Background: the drive of each vertical router head sits in a sheet cover. A fitter has to reach belt, motor and brake without disturbing the hoses in the cover's sides, so top and back come away as this one part.

Requirements, from the middle of the cover's front upper edge (x across, y rearward, z down):
- It fits between fixed sides with inner faces at x ±110.
- A fixed front band ends at y 25.
- The sides run level to y 255, slope to y 405 at z 155, then drop to z 415. The outside should lie flush with them.
- M4 threads wait in cross ties 1.5 below the surface: on top at x ±80, y 33, and at the back at x ±80, z 390.
- The cover is welded, so expect errors of half a millimetre.
- Splash from outside, 120 a year, lifted by one person.

One strip of sheet can follow the whole profile, so I bend it twice and leave no seam over the motor. The bends are about 46° and 44°, at the two ends of the slope. DC01 at 1.5 mm fills the depth down to the ties exactly, so the lid rests on them and lies flush.

The blank is laser-cut and powder-coated after bending. It is 219 wide, which leaves 0.5 at each side, and it starts 0.5 behind the front band. A tighter fit would jam between welded sides; a wider gap would let more spray in.

Four screws hold it, two on top and two at the back. Their holes are 5.5 for M4 threads, so each screw has 0.75 of play all round to find its thread. It carries no hose, cable or switch, so nothing has to be disconnected to take it off.

The model, in CadQuery:

```python
"""Cover lid. The origin is the brief's, but z points up here, so the brief's depths are negative."""

import cadquery as cq

CLEAR = {3: 3.4, 4: 4.5, 5: 5.5, 6: 6.6, 8: 9, 10: 11, 12: 13}
SHEET, BEND_R = 1.5, 1.5  # all covers
Z_BASE_W = 220
COVER_D = 405
COVER_TOP = 1845
COVER_BOTTOM = 1430
COVER_SLOPE = (255, 155)
COVER_SEAM = 25
COVER_GAP = 0.5
TIE_SCREWS = (160, 8)
REAR_TIE_Z = 1447


def bent_sheet(points, t, r, half_width):
    """Sheet of thickness t inside a line that turns left at each corner, with the inner radius r."""
    outer = [cq.Vector(y, z, 0) for y, z in points]
    ways = [(b - a).normalized() for a, b in zip(outer, outer[1:])]
    left = [cq.Vector(-w.y, w.x, 0) for w in ways]
    mitres = [left[0], *((a + b) * (1 / (1 + a.dot(b))) for a, b in zip(left, left[1:])), left[-1]]
    inner = [p + m * t for p, m in zip(outer, mitres)]
    sheet = cq.Workplane("YZ").polyline(outer + inner[::-1]).close().extrude(half_width, both=True)
    for corners, radius in ((outer[1:-1], r + t), (inner[1:-1], r)):
        for p in corners:
            sheet = sheet.edges(cq.selectors.NearestToPointSelector((0, p.x, p.y))).fillet(radius)
    return sheet


line = [(COVER_D, COVER_BOTTOM - COVER_TOP), (COVER_D, -COVER_SLOPE[1]), (COVER_SLOPE[0], 0), (COVER_SEAM + COVER_GAP, 0)]
lid = bent_sheet(line, SHEET, BEND_R, Z_BASE_W / 2 - COVER_GAP)

# Through the top and through the back of a cover's lid, from the cover's upper front edge.
top_screws = (
    cq.Workplane("XY", origin=(0, COVER_SEAM + TIE_SCREWS[1], 0))
    .rarray(TIE_SCREWS[0], 1, 2, 1)
    .circle(CLEAR[5] / 2)
    .extrude(-SHEET)
)
back_screws = (
    cq.Workplane("XZ", origin=(0, COVER_D, REAR_TIE_Z + TIE_SCREWS[1] - COVER_TOP))
    .rarray(TIE_SCREWS[0], 1, 2, 1)
    .circle(CLEAR[5] / 2)
    .extrude(SHEET)
)

result = lid.cut(top_screws).cut(back_screws)
```
